- Carries one front motor of a racing quadcopter, left or right. Two per craft, 1,000 a year.
- Datum: the craft's middle, nose toward -y, mm; left side given.
- Motor at (56.3, -37): 14 mm across, four M2 holes on a 9 mm circle, screwed from below. Its turning shaft ends 0.6 mm below its face, and a 2.8 mm clip on the shaft is level with the face.
- The inner end is clamped between two plates, whose edge is 36 mm from the motor axis. M2 screws at (19.6, -20.7) and (8, -23.5); fixed 2 mm dowels at (17, -25.6) and (6.4, -19.8).
- An antenna cable needs 2 mm free each side of the craft's centreline.
- Three 1.3 mm wires lie along the top.
- Loads: 1.6 N thrust; a 50 N vertical knock at the motor without lasting bend; low knocks from the side that should miss the motor.
- Clubs keep spares, so few variants. Keep it light.

I make the arm a flat plate with only through features. Turned over, it fits the other side, so clubs stock one spare.

It is milled from 2.5 mm 7075-T6 and is 8 mm wide. A 21 x 3.2 mm slot under the wires lightens it. At the slot's inner end, 26.4 mm from the motor, the knock gives 50 x 26.4 / (4.8 x 2.5² / 6) = 264 MPa, against a yield of about 500. At 2 mm thick it would be 412 MPa, too near once the slot end concentrates it.

The root widens to hold two screws and two dowels inside the clamp, and stops 4 mm from the centreline. Dowel holes are reamed to 2.03 mm, so the arm slips off by hand. A 4.5 mm hole clears the shaft end and its clip.

Outside the motor the plate runs on as an open loop, about 7 mm past the bell, which meets low obstacles first.

The model, in CadQuery:

```python
"""Front arm, as it lies on the left side.

The origin is the motor's axis, not the craft's middle. x points outward along the arm,
which is swept 20 degrees toward the nose; z = 0 is the underside.
"""

import math
import cadquery as cq

M2_CLEAR = 2.2
DOWEL_FIT = 2.03
ARM_T = 2.5
FRONT_ARM_SCREWS = [(19.6, -20.7), (8, -23.5)]
DOWELS_FRONT = [(17, -25.6), (6.4, -19.8)]
FRONT_MOTOR, FRONT_SWEEP, FRONT_ARM_W = (56.3, -37), -20, 8
ROOT_X = 4  # the roots stop short of the middle; the receiver's coax runs between the front ones
FRONT_ROOT = [(18, -17.4, 4), (ROOT_X, -17.4, 1), (ROOT_X, -28.5, 1), (19, -29.3, 20)]
FRONT_TIP = [(-32, -FRONT_ARM_W / 2, 8), (-12, -FRONT_ARM_W / 2, 15), (0.7, -7.3, 4), (11.8, -2.8, 5), (15.4, 3, 2.5), (5.4, 7.8, 6), (-1, 7.3, 8), (-12, FRONT_ARM_W / 2, 15), (-33, FRONT_ARM_W / 2, 8)]
BUMPER_WINDOW = [(7.3, -2.3, 0.9), (13.4, 2.2, 0.9), (6.2, 5.6, 0.9)]
CLIP_RELIEF_D = 4.5
FRONT_ARM_SLOT = (21, 3.2)
ARM_SLOT_X = -7
FRONT_ROOT_WINDOW = (13, -22.6, 4.5)
MOTOR_PCD = 9
SIDES = (1, -1)


def both_sides(points):
    return [(side * x, y) for x, y in points for side in SIDES]


def square(pitch, y=0):
    return both_sides([(pitch / 2, y - pitch / 2), (pitch / 2, y + pitch / 2)])


def outline(corners):
    """A sketch through corners (x, y, radius)."""
    points = [corner[:2] for corner in corners]
    face = cq.Sketch().polygon([*points, points[0]])
    for x, y, radius in corners:
        if radius:
            face = face.reset().vertices(cq.selectors.NearestToPointSelector((x, y, 0))).fillet(radius)
    return face.reset()


def on_arm(points, motor, sweep):
    """Points of the frame, in the coordinates of the arm that carries this motor."""
    c, s = math.cos(math.radians(-sweep)), math.sin(math.radians(-sweep))
    return [
        ((x - motor[0]) * c - (y - motor[1]) * s, (x - motor[0]) * s + (y - motor[1]) * c, *rest)
        for x, y, *rest in points
    ]


MOTOR_HOLES = square(MOTOR_PCD / math.sqrt(2))
motor = FRONT_MOTOR
sweep = FRONT_SWEEP
tip = FRONT_TIP
root = FRONT_ROOT
screws = FRONT_ARM_SCREWS
dowels = DOWELS_FRONT
slot = FRONT_ARM_SLOT
root_window = FRONT_ROOT_WINDOW
bumper_window = BUMPER_WINDOW

(*window_at, window_d), = on_arm([root_window], motor, sweep)
part = (
    cq.Workplane("XY")
    .placeSketch(outline(tip + on_arm(root, motor, sweep)))
    .extrude(ARM_T)
    .cut(cq.Workplane("XY").center(ARM_SLOT_X - slot[0] / 2, 0).slot2D(*slot).extrude(ARM_T))
    .cut(cq.Workplane("XY").placeSketch(outline(bumper_window)).extrude(ARM_T))
)
for spots, d in ((MOTOR_HOLES + on_arm(screws, motor, sweep), M2_CLEAR), (on_arm(dowels, motor, sweep), DOWEL_FIT), ([tuple(window_at)], window_d), ([(0, 0)], CLIP_RELIEF_D)):
    part = part.cut(cq.Workplane("XY").pushPoints(spots).circle(d / 2).extrude(ARM_T))

result = part
```
